- Carries one guide roller of a welding boom's carriage. Datum: the carriage plate's face.
- Plate: 31.75 mm thick, bored 45 mm, open behind.
- Roller: on two 30208 taper bearings (bore 40). The inner one's back face is at 45.2 mm and the outer one's at 90.7 mm. A seal with a 50 mm lip sits between the plate and the inner bearing, at 38 to 45 mm.
- A cap and a shim of about 1 mm close the outer end and set the preload.
- Load: 40 kN across the shaft, 68.5 mm from the plate, from one side, at walking pace or slower.
- The fitter must be able to shift the roller's line by at least 2 mm with the carriage in place. It may never work loose.
- 480 a year.

Clamping settles the shape. The load tips the shaft with 40 x 68.5 = 2.7 kN m. A 79 mm collar on the plate, drawn down with 220 kN, stays seated up to about 220 x 13 mm = 2.9 kN m near the middle of its adjustment; turned fully to one side, its rim would begin to lift at full load. The 220 kN need an M30 x 2 tail. Its 27 mm relief then sees 384 MPa, so the steel is 42CrMo4.

Seat and tail are turned 1.5 mm off the journal's centre. Turning the shaft in its bore shifts the roller by up to 3 mm. Two 10 mm holes in the collar take a tommy bar for this. The seat is 30 mm long, shorter than the plate, so the washer bears on the plate. The tail has length for a full nut and a lock nut.

The journal is ground to 40.02 mm for a press fit and bends with about 150 MPa at its root. A 50 mm step backs the inner bearing and carries the seal. An M16 thread in the end holds the cap.

Every turned inner corner has a radius. Where the seat meets the collar, a turning tool leaves a radius of 0.4 mm or more, but the seat has only 0.03 mm of room all round: on a plain seat the collar would ride on the bore's edge, and the clamping force would fade as that edge crushes. So the seat is undercut there, 3 mm wide and 1 mm deep, with a 0.8 mm radius in both corners. The journal's root is ground with a 1 mm radius, which the bearing's own 1.5 mm corner clears; a sharp root would raise the 150 MPa several times over. The same 1 mm radius is turned into both corners of the tail's relief, whose 384 MPa is the highest in the shaft, and into the 50 mm step's root at the collar, where the seal clears it.

CAD program (FreeCAD, mm):

```python
"""Eccentric shaft. The journal is on z, the collar bears at z = 0, and seat and M30 x 2 tail stand off toward +x."""

import FreeCAD as App
import Part
from FreeCAD import Vector

PITCH = {4: 0.7, 5: 0.8, 6: 1, 8: 1.25, 10: 1.5, 12: 1.75, 16: 2, 20: 2.5, 24: 3}
GUIDE_GAP = 50  # from either face of the plate to its rails
ROLLER_L = 60
ROLLER_FLANGE_T = 12
ROLLER_SEAT = 27
ROLLER_PLAY = 0.05
ROLLER_Z = GUIDE_GAP - ROLLER_FLANGE_T - ROLLER_PLAY
TAPER_BORE = 40
TAPER_T = 19.75
JOURNAL_FROM = ROLLER_Z + ROLLER_SEAT - TAPER_T
CAP_Z = ROLLER_Z + ROLLER_L - ROLLER_SEAT + TAPER_T
SHIM_T, TOMMY_D, TOMMY_DEPTH, TOMMY_Z = 1, 10, 15, 18  # the shim sets the bearings' preload and a tommy bar the eccentric
JOURNAL_TO = CAP_Z - SHIM_T
COLLAR_D = 79
ABUTMENT_D = 50
ABUTMENT_L = 8
ECCENTRIC, SHAFT_SEAT_D, SHAFT_SEAT_L, SHAFT_TAIL, SHAFT_RELIEF = 1.5, 45, 30, 85, (27, 4.15)
SHAFT_THREAD = 30
SEAT_UNDERCUT, ROOT_R = (3, 1, 0.8), 1  # width, depth and corner radius, so that the collar bears flat; the other inner corners' radius
SEAT_PLAY = 0.06
SHAFT_TAP = 26
JOURNAL_D = TAPER_BORE + 0.02
Y, Z = Vector(0, 1, 0), Vector(0, 0, 1)
SIDES = (-1, 1)


def hole(point, normal, diameter, depth):
    """A cutter that goes in at point, against normal."""
    return Part.makeCylinder(diameter / 2, depth, point, normal * -1)


def tapped(point, normal, size, depth):
    """Blind thread, drilled two pitches deeper than it is tapped."""
    return [hole(point, normal, size, depth),
            hole(point, normal, tap_drill(size), depth + 2 * PITCH[size])]


def tap_drill(size):
    return round(size - PITCH[size] + 0.01, 1)


def half_section(points):
    """An outline of (radius, z) points, to be revolved about z."""
    corners = [Vector(r, 0, z) for r, z in points]
    return Part.Face(Part.makePolygon(corners + corners[:1]))


relief_d, relief_w = SHAFT_RELIEF
undercut_w, undercut_d, undercut_r = SEAT_UNDERCUT

journal = JOURNAL_D / 2
body = half_section([(0, 0), (COLLAR_D / 2, 0), (COLLAR_D / 2, JOURNAL_FROM - ABUTMENT_L), (ABUTMENT_D / 2, JOURNAL_FROM - ABUTMENT_L),
                     (ABUTMENT_D / 2, JOURNAL_FROM), (journal, JOURNAL_FROM), (journal, JOURNAL_TO - 1), (journal - 1, JOURNAL_TO), (0, JOURNAL_TO)])
shaft = body.revolve(Vector(0, 0, 0), Z, 360)
for cutter in tapped(Vector(0, 0, JOURNAL_TO), Z, 16, SHAFT_TAP):
    shaft = shaft.cut(cutter)
for s in SIDES:
    shaft = shaft.cut(hole(Vector(0, s * COLLAR_D / 2, TOMMY_Z), Y * s, TOMMY_D, TOMMY_DEPTH))

seat, bolt = (SHAFT_SEAT_D - SEAT_PLAY) / 2, SHAFT_THREAD / 2
neck = seat - undercut_d
tail = half_section([(0, -SHAFT_TAIL), (bolt - 1.5, -SHAFT_TAIL), (bolt, 1.5 - SHAFT_TAIL), (bolt, -SHAFT_SEAT_L - relief_w), (relief_d / 2, -SHAFT_SEAT_L - relief_w),
                     (relief_d / 2, -SHAFT_SEAT_L), (seat - 1, -SHAFT_SEAT_L), (seat, 1 - SHAFT_SEAT_L), (seat, -undercut_w), (neck, -undercut_w), (neck, 0), (0, 0)])
tail = tail.revolve(Vector(0, 0, 0), Z, 360).translated(Vector(ECCENTRIC, 0, 0))
shaft = shaft.fuse(tail).removeSplitter()

# inner corners, as (radius, z): the seat's undercut, then the roots of journal and 50 mm step and the tail's relief
for radius, corners in ((undercut_r, [(neck, 0), (neck, -undercut_w)]),
                        (ROOT_R, [(journal, JOURNAL_FROM), (ABUTMENT_D / 2, JOURNAL_FROM - ABUTMENT_L), (relief_d / 2, -SHAFT_SEAT_L), (relief_d / 2, -SHAFT_SEAT_L - relief_w)])):
    edges = [e for e in shaft.Edges if isinstance(e.Curve, Part.Circle)
             and any(abs(e.Curve.Radius - r) + abs(e.Curve.Center.z - z) < 0.01 for r, z in corners)]
    shaft = shaft.makeFillet(radius, edges)

result = shaft
Part.show(result)
```
